The side of a prosthetic forearm that faces the wearer's body must come off for service. Lengths run from the elbow axis, offsets from the forearm's centreline. The fixed shell, a cone of 72 to 75 mm diameter with a drum at the elbow, meets it 17 mm bodyward, with M2 threads at 60 and 130 mm, 28.8 mm to each side. The frame has two M2.5 threads at 46 mm, 22.5 mm to each side and 10 mm bodyward; a 70 mm wrist ring has one at 181.5 mm. A pack of 39 × 57 × 70 mm, with a plug nose that starts at 57 mm, comes out from 69 to 139 mm through a hatch 45 mm wide from 56 to 166 mm, which slides 8 mm on four 7 mm hooks a side, at 64, 92, 120 and 148 mm. An M10 stop switch at 47 mm must suit the other hand, a 53.4 mm lid covers the elbow's electronics, and the upper arm, whose 70 mm band lies in the drum 12 to 24 mm away from the body, swings past through 135°; in front, bodyward of the arm, the cover reaches round to that band. Ten a year.

Ten a year pay for no mould, and the part needs ledges, bosses and a spring in one piece, so it is sintered in PA12 with a 1.8 mm wall.

- Two 7 mm posts stand on the frame, so that a push on the cover goes into metal and not into the seam. Posts cut off at the seam would end 17 − 10 = 7 mm short of the frame, and their 5 mm bores would leave the 4.5 mm screw heads no floor. So both run on past the seam to the frame, with a floor 3 mm thick under the heads and a 2.7 mm hole through it.
- A lip 2.5 mm long lies inside the shell's drum and keeps the edges level.
- Two ledges run beside the hatch, notched at the pitch of its hooks. After an 8 mm slide the hooks drop out.
- The catch is a tongue 2.4 mm thick, held at one end, with a 0.8 mm barb behind the hatch. A thumb at its free end, 27.3 mm out, must also clear the barb's near edge at 13.3 mm, which strains the root by 3 × 27.3 × 2.4 × 0.8 / (13.3² × 68.6) = 1.3%; its life is to be tested.
- The switch sits in a recess on a pad 2 mm thick, turned 15° from the bodyward direction.
- The lid lies on a ring ledge, with two screws in heat-set inserts. The ledge is open where wires leave, and a small bridge beside it takes their tie.

The model, in CadQuery:

```python
"""Forearm cover. The side toward the body. It stands on the frame on two posts, holds the shell, and carries lid, hatch and stop switch."""

import math
import cadquery as cq

INSERT_D = 3
ARM_PLAY, HOOD_WALL = 0.4, 1.2  # the upper shell closes round the arm
BAND_D, BAND_Y, BAND_PLAY = 70, (-24, -12), 0.4
WINDOW_BACK, WINDOW_FRONT = 16, 31  # where the window over the band ends; in front the folded arm needs more
DRUM_R, DRUM_HALF, DRUM_FACE = 37.5, 38, 3.6
DRUM_PROFILE = [(27, -62), (34, -DRUM_HALF), (36.3, BAND_Y[0]), (DRUM_R, 0), (36.9, 17), (30.5, DRUM_HALF), (16, 62)]  # radius, y
DRUM_BLEND, DRUM_RIM = 24, 2  # radii into the forearm and round the faces
SEAM_Y, SEAM_X, SEAM_LIP = 17, -20, 2.5  # the cover parts from the shell on the side toward the body
SEAM_SCREWS, SEAM_SEAT = [(x, z) for x in (-28.8, 28.8) for z in (60, 130)], SEAM_Y + 1.8
LID_D, LID_LEDGE, LID_CIRCLE, LID_ANGLES = 54, (2.5, 1.2), 46, (-69, 69)  # over the elbow's board
TIE_BRIDGE = ((-7.7, -5.7), 29.5, (29, 35.8))
SHELL_R, SHELL_END, SHELL_WALL = (36, 37.5), 185, 1.8
RAIL_OUT = 25
RAIL_HALF = 10
HATCH_HALF, HATCH_Z, HATCH_SLIDE = 22.5, (56, 166), 8
LEDGE_X = 20.3
LEDGE_Y = 24.8
HOOK_L = 7
HOOKS_Z = (64, 92, 120, 148)
CATCH_HALF, CATCH_T, CATCH_BARB = 7, 2.4, 0.8
STOP_ANGLE, STOP_Y, STOP_Z = -15, 32, 47  # the stop switch
POST_SCREWS = [(-22.5, 46), (22.5, 46)]
WRIST_RING_D = 70
WRIST_RING_Z = 179


def polar(r, angle):
    """The point at r, turned by angle from the second axis toward the first."""
    return r * math.sin(math.radians(angle)), r * math.cos(math.radians(angle))


LID_SCREWS = [polar(LID_CIRCLE / 2, a) for a in LID_ANGLES]
CLEAR = {1.6: 1.8, 2: 2.2, 2.5: 2.7, 3: 3.4, 4: 4.5, 5: 5.5}
WIDE_M2 = 2.4  # ISO 273 medium, where sintered holes lie far apart


def prism(corners, start, end):
    """Extrudes the outline through corners (x, z) along Y."""
    return cq.Workplane("XZ", origin=(0, start, 0)).polyline(corners).close().extrude(start - end)


def block(x, y, z):
    return cq.Workplane("XY", origin=(sum(x) / 2, sum(y) / 2, sum(z) / 2)).box(
        abs(x[1] - x[0]), abs(y[1] - y[0]), abs(z[1] - z[0])
    )


def both(half):
    return -half, half


def rod(d, start, end, at=((0, 0),)):
    """Cylinders along Y, at places (x, z)."""
    return cq.Workplane("XZ", origin=(0, start, 0)).pushPoints(list(at)).circle(d / 2).extrude(start - end)


def disc(d, start, end):
    """A cylinder along Z."""
    return cq.Workplane("XY", origin=(0, 0, start)).circle(d / 2).extrude(end - start)


def turned(profile, plane="XZ", origin=(0, 0, 0)):
    """Revolves corners (diameter, place along the axis) about the second axis of a plane."""
    return (
        cq.Workplane(plane, origin=origin)
        .polyline([(d / 2, place) for d, place in profile])
        .close()
        .revolve(360, (0, 0, 0), (0, 1, 0))
    )


def flowing(profile, wall=0):
    """A solid of revolution under a smooth curve through (radius, z)."""
    spots = [(r - wall, z) for r, z in profile]
    return (
        cq.Workplane("XZ")
        .spline(spots)
        .lineTo(0, spots[-1][1])
        .lineTo(0, spots[0][1])
        .close()
        .revolve(360, (0, 0, 0), (0, 1, 0))
        .rotate((0, 0, 0), (0, 0, 1), 100)
    )


def forearm_body(wall):
    cone = cq.Solid.makeCone(SHELL_R[0] - wall, SHELL_R[1] - wall, SHELL_END)
    return cq.Workplane(obj=cone).rotate((0, 0, 0), (0, 0, 1), 90)


def drum_body(wall):
    """Drum and forearm as one filleted body."""
    solid = (
        flowing(DRUM_PROFILE, wall)
        .rotate((0, 0, 0), (1, 0, 0), -90)
        .union(forearm_body(wall))
        .edges()
        .filter(lambda edge: edge.geomType() == "BSPLINE" and edge.Center().z > 1)
        .fillet(DRUM_BLEND + wall)
        .intersect(block(both(50), both(DRUM_HALF - wall), (-50, SHELL_END)))
    )
    if not wall:
        solid = solid.faces("|Y").edges().fillet(DRUM_RIM)
        solid = solid.edges(">Z").chamfer(0.6)
    return solid


def forearm_room():
    room = (
        drum_body(SHELL_WALL)
        .cut(rod(2 * DRUM_R, -50, DRUM_FACE - DRUM_HALF))
        .cut(turned([(WRIST_RING_D + 0.3, SHELL_END), (WRIST_RING_D + 0.3, WRIST_RING_Z), (76, WRIST_RING_Z - 6), (76, SHELL_END)]))
    )
    for x, z in SEAM_SCREWS:  # bosses
        boss = block([math.copysign(u, x) for u in (RAIL_OUT + 0.5, 45)], (SEAM_Y - 5.5, 40), (z - 3.4, z + 3.4))
        room = room.cut(boss.edges("|Y").fillet(3))
    return room


def cover_side():
    """What belongs to the forearm's cover: all beyond the seam, and the drum behind the elbow's arm."""
    return block(both(50), (SEAM_Y, 50), (-50, SHELL_END)).union(
        block((-50, SEAM_X), (BAND_Y[1], SEAM_Y), (-50, WINDOW_FRONT - 0.2))
    )


def band_window():
    """The band shows through it, and the upper arm swings in it."""
    near, far, hood = BAND_Y[0] - BAND_PLAY, BAND_Y[1] + BAND_PLAY, ARM_PLAY + HOOD_WALL
    return (
        rod(BAND_D + 0.6, near, SEAM_Y)
        .union(prism([(-50, -50), (50, -50), (50, WINDOW_BACK), (-19, WINDOW_BACK), (-19, 24), (-27, 24), (-34, WINDOW_FRONT), (-50, WINDOW_FRONT)], near, far))
        .union(prism([(-50, 6), (-27, 6), (-27, 24), (-34, WINDOW_FRONT), (-50, WINDOW_FRONT)], far, far + hood))
    )


def shell_inside(z):
    return SHELL_R[0] + (SHELL_R[1] - SHELL_R[0]) * z / SHELL_END - SHELL_WALL


def stop_rod(d, start, end):
    """A cylinder on the stop switch's axis, measured from its seat."""
    return rod(d, STOP_Y + start, STOP_Y + end, [(0, STOP_Z)]).rotate((0, 0, 0), (0, 0, 1), STOP_ANGLE)


seat, (x, y, z) = DRUM_HALF - SHELL_WALL, TIE_BRIDGE

# carries the lid, and is open where the wires leave
ledge = (
    rod(LID_D + 2 * LID_LEDGE[0] + 4, seat - LID_LEDGE[1], 40)
    .cut(rod(LID_D - 2 * LID_LEDGE[0], 0, 40))
    .cut(block(both(9), (0, 40), (0, 40)))
)

room = forearm_room().cut(ledge)
for angle in LID_ANGLES:
    boss = block(both(3.2), (seat - 4, 40), (LID_CIRCLE / 2 - 3.2, 45)).edges("|Y").fillet(3)
    room = room.cut(boss.rotate((0, 0, 0), (0, 1, 0), angle))
bridge = (
    cq.Workplane("YZ", origin=(x[0], 0, 0))
    .polyline([(y, z[0]), (40, z[0]), (40, z[0] + 1.6), (y + 2, z[0] + 1.6), (y + 2, z[1] - 1.6), (40, z[1] - 1.6), (40, z[1]), (y, z[1])])
    .close()
    .extrude(x[1] - x[0])
)
room = room.cut(bridge).cut(stop_rod(17, -2, 8)).cut(rod(7, RAIL_HALF, 40, POST_SCREWS))

# it lies inside the shell's drum
lip = turned(
    [(BAND_D - 2, SEAM_Y - SEAM_LIP), (BAND_D + 0.2, SEAM_Y - SEAM_LIP), (BAND_D + 0.2, SEAM_Y), (BAND_D + 1.4, SEAM_Y),
     (BAND_D + 1.4, SEAM_Y + 2), (BAND_D - 2, SEAM_Y + 2)],
    "XY",
).intersect(block((SEAM_X + 1, 50), both(50), (-50, 0)))

sill, end = HATCH_Z[1] + 0.2, HATCH_Z[1] + HATCH_SLIDE

# the hatch lies on two ledges and hooks under them; the catch springs up behind it
rail = block((LEDGE_X, 30), (LEDGE_Y, 40), (HATCH_Z[0] - 2, end + 2))
for z in HOOKS_Z:
    rail = rail.cut(block((LEDGE_X, HATCH_HALF + 0.2), (0, 40), (z + HATCH_SLIDE - 0.4, z + HATCH_SLIDE + HOOK_L + 0.4)))
rails = rail.union(rail.mirror("YZ")).intersect(forearm_body(SHELL_WALL / 2))

opening = (
    block(both(HATCH_HALF + 0.2), (0, 50), (HATCH_Z[0] - 0.2, end + 0.2))
    .edges("|Y")
    .fillet(5)
    .cut(forearm_body(SHELL_WALL + 0.15))
)

top = shell_inside(sill) - 0.2
catch = (
    disc(2 * (top + 0.2 + CATCH_BARB), sill, end - 1)
    .intersect(block(both(CATCH_HALF), (0, 40), (sill, end)))
    .union(disc(2 * top, sill, end - 1))
    .cut(disc(2 * (top - CATCH_T), sill, end))
    .intersect(block((-LEDGE_X - 1, CATCH_HALF), (0, 40), (sill, end)))
)

seam_slots = (
    cq.Workplane("XZ", origin=(0, SEAM_SEAT, 0))
    .pushPoints([(1.5 * x - math.copysign(1.1, x), z) for x, z in SEAM_SCREWS])
    .slot2D(abs(SEAM_SCREWS[0][0]) + 2.2, 4.4)
    .extrude(SEAM_SEAT - 40)
)

# clearance hole with the countersink of ISO 10642
head = 2.24 * 2.5
wrist_screw = turned(
    [(0, SHELL_R[1]), (head, SHELL_R[1]), (CLEAR[2.5], SHELL_R[1] - (head - CLEAR[2.5]) / 2), (CLEAR[2.5], 30), (0, 30)],
    "XY",
    (0, 0, (WRIST_RING_Z + SHELL_END) / 2 - 0.5),
)

result = (
    drum_body(0)
    .cut(room)
    .intersect(cover_side())
    .cut(band_window())
    .union(lip)
    .union(rod(7, RAIL_HALF, SEAM_Y, POST_SCREWS))  # the posts run on past the seam to the frame
    .cut(rod(LID_D, seat, 40))
    .cut(rod(INSERT_D, seat - 4, seat, LID_SCREWS))
    .union(rails)
    .cut(opening)
    .union(catch)
    .cut(stop_rod(14.4, 0, 10))
    .cut(stop_rod(10.4, -3, 1))
    .cut(rod(CLEAR[2.5], RAIL_HALF, 40, POST_SCREWS))
    .cut(rod(5, RAIL_HALF + 3, 40, POST_SCREWS))
    .cut(rod(WIDE_M2, SEAM_Y, 40, SEAM_SCREWS))
    .cut(seam_slots)
    .cut(wrist_screw)
)
```
